This is the lower half of a survey drone's fairing, 150 a year; it keeps rain off batteries and wiring and carries no rotor thrust. From the aircraft's centre, with z = 0 on the arm axes and the nose toward -y, it meets the upper half at z = 0, six radial sockets at 60° steps, 53.1 mm across from radius 336 to 354, and two 8 mm bearers at y = ±68.8 with undersides at z = -146.6 and slanting ends through x = ±123.9, z = -125.6, facing outward and 40° down. M4 leg screws enter those ends 18 mm either side of that point; M4 payload screws enter the bearers at x = 0 and ±50; 50 mm antenna mounts need seats at x = ±250, z = -42, each with two M3 screws at y = ±19 and a central cable; and a 19 mm button, a 12 mm button and a 12 mm socket need a place under the tail.

The shell only has to shed water and hold its shape, so I thermoform it in PC with a 1.3 mm wall. At 150 a year a forming tool is affordable and an injection mould this size is not.

The bowl flows into six half-round stubs, 56 mm outside, which leave 0.15 mm of glue round each socket. The belly is flat at z = -148, so it lies against the bearers with a thin glue line. A flat along each side, facing outward and 40° down, lets the legs clamp the skin squarely onto the bearer ends. Their holes are 5.5 mm for M4, because formed sheet scatters.

The antenna seats have 8° of draft to leave the tool. A 45° flat under the tail takes the buttons and the socket. Four 3 mm holes drain the floor. The rim stops 0.08 mm short of the seam to leave room for glue.

CAD program (FreeCAD, mm):

```python
"""Lower hull."""

import math

import FreeCAD as App
import Part
from FreeCAD import Vector

CLEAR_M4 = 4.5
ARM_Z = 483
BEARINGS = [300, 0, 60, 120, 180, 240]
SKIN, SEAM_GAP = 1.3, 0.16
HULL_ROWS = [(-183, 90, 138, 168), (-143, 128, 186, 212), (-96, 151, 233, 258), (-51, 174, 267, 281), (-16, 187, 289, 291), (0, 190, 293, 293), (44, 190, 293, 293)]  # z, half width, nose, tail
HULL_DRAFT = 0.08  # of the wall above the seam
HULL_FULL = 3.3  # 2 would be an ellipse
STUB_END, STUB_D = 354, 56
STUB_ROWS = [(0, -40), (100, 10), (190, 39), (278, 34), (332, STUB_D / 2), (400, STUB_D / 2)]  # distance from the centre, radius
STUB_BLEND, BILGE_BLEND, CROWN_BLEND = 58, 40, 30
STUB_RUNOUT = 305  # from here outward the blend dies away
BELLY, TOP = -148, 44
CHINE_X, CHINE_Z, CHINE_TILT = 125, -126.5, 40  # the flat along each side that the legs sit on; its normal dips by CHINE_TILT
SEAT_X, SEAT_D = 250, 58  # round seats under the side stubs, drafted to come off the forming tool
SEAT_DOWN, SEAT_DRAFT, SEAT_ROUND = -42, 8, 5
SEAT_SCREWS = [(0, -19), (0, 19)]
SEAT_HOLE = 16
PANEL_Y, PANEL_Z, PANEL_TILT = 235.5, -115, 45  # a flat under the tail, 200 below the blades; its normal dips by PANEL_TILT
STOP_X, ARMING_X, OUTLET_X = 0, 32, -32  # across that flat: stop button, arming button, payload socket
STOP_THREAD, PANEL_THREAD, PANEL_PLAY = 19, 12, 0.25
LEG_HOLE = 5.5  # wide, for the scatter of forming
RIVET_HOLE = 5
DRAINS, DRAIN_D = [(0, 130), (30, 0)], 3  # one quarter; in each bay of the floor, and the barometer breathes by them
SLEEVE_D = 35
SKID_Z = SLEEVE_D / 2
LEG_Y = 128
LEG_LEAN = 10
FLANGE_T = 5
FLANGE_SCREWS = 36
PAYLOAD_DAMPER_X = 50


def polar(radius, angle, z=0):
    return Vector(radius * math.cos(math.radians(angle)), radius * math.sin(math.radians(angle)), z)


def corners(x, y):
    """A place and its mirror images in both axes."""
    return list(dict.fromkeys([(x, y), (-x, y), (-x, -y), (x, -y)]))


def pos(x, y, z=0):
    return App.Placement(Vector(x, y, z), App.Rotation())


def turned(angle):
    return App.Placement(Vector(0, 0, 0), App.Rotation(Vector(0, 0, 1), angle))


def plane(origin, x_dir, z_dir):
    return App.Placement(origin, App.Rotation(x_dir, z_dir.cross(x_dir), z_dir, "ZXY"))


CHINE_OUT = Vector(math.cos(math.radians(CHINE_TILT)), 0, -math.sin(math.radians(CHINE_TILT)))
CHINE_UP = Vector(-CHINE_OUT.z, 0, CHINE_OUT.x)
CHINE = plane(Vector(CHINE_X, 0, CHINE_Z), CHINE_UP, CHINE_OUT)
PANEL = plane(Vector(0, PANEL_Y, PANEL_Z), Vector(1, 0, 0), Vector(0, math.cos(math.radians(PANEL_TILT)), -math.sin(math.radians(PANEL_TILT))))
LEG_RISE = ARM_Z + CHINE_Z + FLANGE_T * CHINE_OUT.z - SKID_Z
LEG_TOP_Y = LEG_Y - LEG_RISE * math.tan(math.radians(LEG_LEAN))


def through(rows, x):
    """The sizes at x on smooth curves through rows (x, size, ...)."""
    k = min(max(sum(row[0] < x for row in rows) - 1, 0), len(rows) - 2)
    before, a, b, after = (rows[min(max(k + j, 0), len(rows) - 1)] for j in (-1, 0, 1, 2))
    step, sizes = b[0] - a[0], []
    t = min(max((x - a[0]) / step, 0), 1)
    for i in range(1, len(a)):
        rate = (b[i] - a[i]) / step
        beside = [(v[i] - u[i]) / (v[0] - u[0]) if u is not v else rate for u, v in ((before, a), (b, after))]
        p, q = (2 * r * rate / (r + rate) if r * rate > 0 else 0 for r in beside)
        sizes.append(a[i] + t * t * (3 - 2 * t) * (b[i] - a[i]) + step * t * (1 - t) * ((1 - t) * p - t * q))
    return sizes


def blend(a, b, width):
    return min(a, b) - width * max(1 - abs(a - b) / width, 0) ** 3 / 5


def off_hull(x, y, z):
    """How far a point lies outside the bowl and the six stubs that flow into it. Belly and top are domed here, and cut flat later."""
    wide, nose, tail = (size - HULL_DRAFT * max(z, 0) for size in through(HULL_ROWS, z))
    x, y, long = abs(x), abs(y), nose if y < 0 else tail
    size = ((x / wide) ** HULL_FULL + (y / long) ** HULL_FULL) ** (1 / HULL_FULL) + 1e-9
    side = (size - 1) / max(math.hypot((x / wide / size) ** 2 / wide, (y / long / size) ** 2 / long), 1 / long)
    inside = blend(-0.8 * side, z - BELLY + 6 + 10 * (1 - size**2), BILGE_BLEND)
    inside = blend(inside, TOP + 16 + 25 * (1 - size**2) - z, CROWN_BLEND)
    stub = min(math.hypot(y * c - x * s, z) - through(STUB_ROWS, x * c + y * s)[0] for c, s in ((1, 0), (0.5, math.sqrt(0.75))))
    return blend(max(math.hypot(x, y) - STUB_RUNOUT, 0) ** 2 / 80 - inside, stub, STUB_BLEND)


def on_hull(start, way):
    (x, y, z), (u, v, w), far = start, way, 0
    gap = lambda d: off_hull(x + u * d, y + v * d, z + w * d)
    while abs(here := gap(far)) > 1e-7:
        far -= max(here / max((gap(far + 0.01) - here) / 0.01, 0.3), -25)
    return start + way * far


def measured(curve):
    """A curve over 0 to 1, paced by its length; and that length."""
    steps = [k / 30 for k in range(31)]
    fine = [curve(t) for t in steps]
    run = [0]
    for a, b in zip(fine, fine[1:]):
        run.append(run[-1] + (b - a).Length)
    return lambda share: curve(through(list(zip(run, steps)), run[-1] * share)[0]), run[-1]


def hull_sections(bearing, hand, count=16, points=12):
    """Sections from seam to keel on one hand of a stub, from its round end to the web half way to the next: points with their normals."""
    axis = lambda t: polar(STUB_END * (1 - t), bearing)
    seam, seam_length = measured(lambda t: on_hull(axis(t), polar(1, bearing + hand * (30 + 60 * (1 - t) ** 4))))
    keel, keel_length = measured(lambda t: on_hull(axis(t), Vector(0, 0, -1)))
    normal = lambda p: Vector(*[off_hull(*(p + d)) - off_hull(*(p - d)) for d in (Vector(0.01, 0, 0), Vector(0, 0.01, 0), Vector(0, 0, 0.01))]).normalize()
    sections = []
    for t in (k / count for k in range(count + 1)):
        share = lambda length: t * t + t * (1 - t) * 0.6 * STUB_END / length
        hub = axis(share(STUB_END))
        out, down = ((end - hub).normalize() for end in (seam(share(seam_length)), keel(share(keel_length))))
        section, _ = measured(lambda s: on_hull(hub, (out * math.cos(s * math.pi / 2) + down * math.sin(s * math.pi / 2)).normalize()))
        sections.append([(p, normal(p)) for p in (section(j / points) for j in range(points + 1))])
    return sections


def fairing(count):
    """Weights that turn points on a curve into the poles of a fair curve through them."""
    n, each = count - 1, range(count)
    spread = [[math.comb(n, j) * (i / n) ** j * (1 - i / n) ** (n - j) for j in each] for i in each]
    share = [[float(i == j) for j in each] for i in each]
    for _ in range(30):
        share = [[share[i][j] + (i == j) - sum(spread[i][k] * share[k][j] for k in each) for j in each] for i in each]
    return share


SECTIONS = [hull_sections(bearing, hand) for bearing in (-60, 0, 60) for hand in (1, -1)]
FAIRING = {count: fairing(count) for count in (13, 17)}  # points in a section, sections


def faired(points):
    return [[sum(w * p[c] for w, p in zip(row, points)) for c in range(3)] for row in FAIRING[len(points)]]


def bezier_face(poles):
    surface = Part.BezierSurface()
    surface.increase(len(poles) - 1, len(poles[0]) - 1)
    for i, row in enumerate(poles, 1):
        for j, pole in enumerate(row, 1):
            surface.setPole(i, j, pole)
    return surface.toShape()


def flat_face(edges):
    return Part.Face(Part.Wire(Part.sortEdges(edges)[0]))


def hull_loft(wall):
    """The solid below the seam, wall inside the outer skin."""
    faces = []
    for half in SECTIONS:
        sections = [[tuple(p - n * wall) for p, n in section] for section in half]
        poles = [faired(row) for row in zip(*(faired([(*s[0][:2], 0), *s[1:]]) for s in sections))]
        faces += [bezier_face([[Vector(way * x, y, z) for x, y, z in row] for row in poles]) for way in (1, -1)]
    edges = [edge for face in faces for edge in face.Edges]
    seam = [edge for edge in edges if abs(edge.CenterOfMass.z) < 1e-6]
    for bearing in BEARINGS:
        mouth = [edge for edge in edges if edge.CenterOfMass.dot(polar(1, bearing)) > STUB_END - 0.01]
        ends = [vertex.Point for edge in mouth for vertex in edge.Vertexes if abs(vertex.Z) < 1e-6]
        seam.append(Part.makeLine(ends[0], ends[1]))
        faces.append(flat_face([*mouth, seam[-1]]))
    skin = Part.Compound([*faces, flat_face(seam)])
    skin.sewShape()
    return Part.Solid(skin.Shells[0])


def flat_cutter(place, length, width):
    """A block that stands on a flat."""
    return Part.makeBox(length, width, 30, Vector(-length / 2, -width / 2, 0)).transformed(place.toMatrix())


def seat_boss(x, wall):
    z, radius = SEAT_DOWN + wall, SEAT_D / 2 - wall
    boss = Part.makeCone(radius, radius + 30 * math.tan(math.radians(SEAT_DRAFT)), 30, Vector(x, 0, z))
    return boss.makeFillet(SEAT_ROUND - wall, [e for e in boss.Edges if e.CenterOfMass.z < z + 0.01])


def hull_form(wall):
    """That solid with its flats and seats."""
    inward = pos(0, 0, -wall)
    form = hull_loft(wall).cut(Part.makeBox(1000, 1000, 100, Vector(-500, -500, BELLY + wall - 100)))
    for turn in (0, 180):
        form = form.cut(flat_cutter(turned(turn) * CHINE * inward, 140, 500))
    form = form.cut(flat_cutter(PANEL * inward, 240, 160))
    for x in (-SEAT_X, SEAT_X):
        form = form.fuse(seat_boss(x, wall))
    return form


def hull_shell():
    """It leaves room for the glue in the seam."""
    shell = hull_form(0).cut(hull_form(SKIN))
    return shell.cut(Part.makeBox(1000, 1000, 100, Vector(-500, -500, -SEAM_GAP / 2)))


def seat_holes(z):
    """(x, y, z, diameter) of the holes in both seats at that height."""
    return [(way * SEAT_X + x, y, z, d) for way in (1, -1) for x, y, d in ((0, 0, SEAT_HOLE), *((*at, RIVET_HOLE) for at in SEAT_SCREWS))]


def leg_screw_places():
    """On the outside of the chines, z outward."""
    return [turned(turn) * CHINE * pos(x, y) for turn in (0, 180) for x, y in corners(FLANGE_SCREWS / 2, LEG_TOP_Y)]


def slanting_holes():
    """(place, diameter) of the holes in the chines and the tail's flat."""
    panel = ((STOP_X, STOP_THREAD), (ARMING_X, PANEL_THREAD), (OUTLET_X, PANEL_THREAD))
    return [*((place, LEG_HOLE) for place in leg_screw_places()), *((PANEL * pos(x, 0), d + PANEL_PLAY) for x, d in panel)]


PAYLOAD_DAMPERS, KEEPERS = corners(PAYLOAD_DAMPER_X, LEG_TOP_Y), corners(0, LEG_TOP_Y)
BELLY_HOLES = [*((x, y, BELLY, CLEAR_M4) for x, y in PAYLOAD_DAMPERS + KEEPERS), *((x, y, BELLY, DRAIN_D) for drain in DRAINS for x, y in corners(*drain))]


def drills(holes):
    return [Part.makeCylinder(d / 2, 4 * SKIN, Vector(x, y, z - 2 * SKIN)) for x, y, z, d in holes]


shell = hull_shell()
slanting = [Part.makeCylinder(d / 2, 4 * SKIN, Vector(0, 0, -2 * SKIN)).transformed(place.toMatrix()) for place, d in slanting_holes()]

result = shell.cut([*drills(BELLY_HOLES + seat_holes(SEAT_DOWN)), *slanting])
Part.show(result)
```
